This fixed contact takes 32 A from a clamped wire to a switch's contact tip. Datum: centre of the pole, with z 0 at the tip's height.
- Tip: a bought rivet, 7 mm across with a 3.5 mm shank, at x 9.5 on a face at y −4.5. A moving bridge presses it towards −y with 3 N.
- Support: an insulating rib at y −6, x 12.9 to 14.5. A 1.7 mm slot from x 16.1 to 17.8 has its floor at z −4.
- Terminal cage: z 7.6 to 16.1, with its back wall's face at x 16.1 and a tunnel 7.2 mm wide about y 0. A screw presses the wire towards that wall with 2.4 kN.
- If the tips weld, the bridge may pull with 230 N towards +y.
- No more than 3.5 A/mm².

Three go into each switch, 150,000 a year, for −25 to +40 °C.

The tip faces along y and the wire is pressed along x, so the contact is one strip with a right-angle bend. It is stamped from 1.5 mm brass in a progressive die, and the inner bend radius is 1.2 mm, near one thickness.

The leg inside the cage is 6.6 mm wide, which leaves 0.3 mm a side in the tunnel and gives 32 / (1.5 x 6.6) = 3.2 A/mm². It runs the cage's full height and lies 0.1 mm from the back wall. The screw's 2.4 kN therefore squeezes it flat and does not bend it.

The part that carries the tip is 8 mm high and ends at x 6, level with the tip's edge. Its 3.6 mm rivet hole stops 3.7 mm short of the bend, so bending does not pull it oval.

A weld is the hard case: 230 N x 7.45 mm / 3 mm³ = 570 MPa where the bend runs into the leg. The brass bends at that, and how far is to be tested.

The model, in CadQuery:

```python
"""Right contact. x and y run from the datum, but z 0 is 32.9 mm below it, so the tip's height is z 32.9."""

import cadquery as cq

CONTACT_Z, STRIP_T, STRIP_H, STRIP_W, STRIP_BEND = 32.9, 1.5, 8, 6.6, 1.2
STRIP_X = 16.2
STRIP_END = 6
TIP_X = 9.5
TIP_HOLE = 3.6
CAGE_Z = 40.5
CAGE_H = 8.5
FIXED_Y = -STRIP_W / 2 - STRIP_BEND
CAGE_TOP = CAGE_Z + CAGE_H

outer, back = STRIP_X + STRIP_T, FIXED_Y - STRIP_T
strip = (
    cq.Workplane("XY", origin=(0, 0, CONTACT_Z))
    .moveTo(STRIP_END, back)
    .lineTo(outer - STRIP_BEND - STRIP_T, back)
    .tangentArcPoint((outer, -STRIP_W / 2), relative=False)
    .lineTo(outer, STRIP_W / 2)
    .lineTo(STRIP_X, STRIP_W / 2)
    .lineTo(STRIP_X, -STRIP_W / 2)
    .tangentArcPoint((STRIP_X - STRIP_BEND, FIXED_Y), relative=False)
    .lineTo(STRIP_END, FIXED_Y)
    .close()
    .extrude(STRIP_H / 2, both=True)
)

# the leg that the wire is pressed on
leg = cq.Workplane("XY", origin=(STRIP_X, 0, CONTACT_Z)).box(
    STRIP_T, STRIP_W, CAGE_TOP - CONTACT_Z, centered=(False, True, False)
)

tip_hole = (
    cq.Workplane("XZ", origin=(TIP_X, FIXED_Y, CONTACT_Z))
    .circle(TIP_HOLE / 2)
    .extrude(STRIP_T)
)

result = strip.union(leg).cut(tip_hole)
```
